Front plate for a small infrared docking camera, set in a recess of a robot's plastic skirt. It hides the camera's housing and leaves its optics free. Dimensions are from the lens axis.

- The recess opens 51 mm square; the collar behind it ends in a flat rim 56 mm square.
- The camera's mounting plate lies 3 mm behind that rim, held on two screw bosses, 6 mm thick, at x ±35.
- Lens: 15 mm in diameter, standing proud of the rim.
- Four emitters, 6 mm in diameter, at x ±8, y ±17.5.
- It is wiped with disinfectant and must not rattle.

Each robot has two; 1,000 a year.

The space behind the recess is already a clamp: a flat rim in front, the camera's plate 3 mm behind. A flat plate of 3 mm fills it on paper, without screws or glue, but nothing presses on it. ABS sheet varies by about 5%, so a plate of 2.85 mm has 0.15 mm of play and rattles. So the sheet is 2.5 mm, with a strip of 1 mm closed-cell foam tape, 6 mm wide, down the left and right edges of its back; the camera's plate squeezes the tape to about 0.5 mm. Behind sheet that is 5% thin, the tape is still squeezed to about 0.6 mm.

I rout it from grey ABS sheet; a laser would melt the edges and give off hydrogen cyanide. There is nothing to form, so a mould would bring no gain, and the material matches the skirt's resistance to wiping.

At 58 mm square it covers the collar's rim with 1 mm to spare on each side, so no gap shows from outside. Its edge stays 3 mm clear of the screw bosses. The lens hole is 15.4 mm and the emitter holes 6.4 mm. That 0.2 mm all round lets the optics pass and also locates the plate, so it can't slide in its clamp. Corners are rounded to 6 mm.

CAD program (FreeCAD, mm):

```python
"""Docking bezel."""

import FreeCAD as App
import Part
from FreeCAD import Vector

SHEET_T = 2.5  # foam tape on its back fills the rest of the 3 mm space
DOCK_SIDE = 51
DOCK_R = 6
DOCK_LENS, DOCK_LED, DOCK_LEDS = 15, 6, (16, 35)
SIDES = (-1, 1)


def grid(size, centre=(0, 0)):
    return [(centre[0] + i * size[0] / 2, centre[1] + k * size[1] / 2) for i in SIDES for k in SIDES]


side = DOCK_SIDE + 7
bezel = Part.makeBox(side, side, SHEET_T, Vector(-side / 2, -side / 2, -SHEET_T))
corners = [
    e for e in bezel.Edges
    if abs(e.BoundBox.ZLength - SHEET_T) < 0.01
]
bezel = bezel.makeFillet(DOCK_R, corners)

holes = [Part.makeCylinder(DOCK_LENS / 2 + 0.2, SHEET_T + 2, Vector(0, 0, -SHEET_T - 1))]
for x, y in grid(DOCK_LEDS):
    holes.append(Part.makeCylinder(DOCK_LED / 2 + 0.2, SHEET_T + 2, Vector(x, y, -SHEET_T - 1)))
bezel = bezel.cut(holes)

result = bezel
Part.show(result)
```
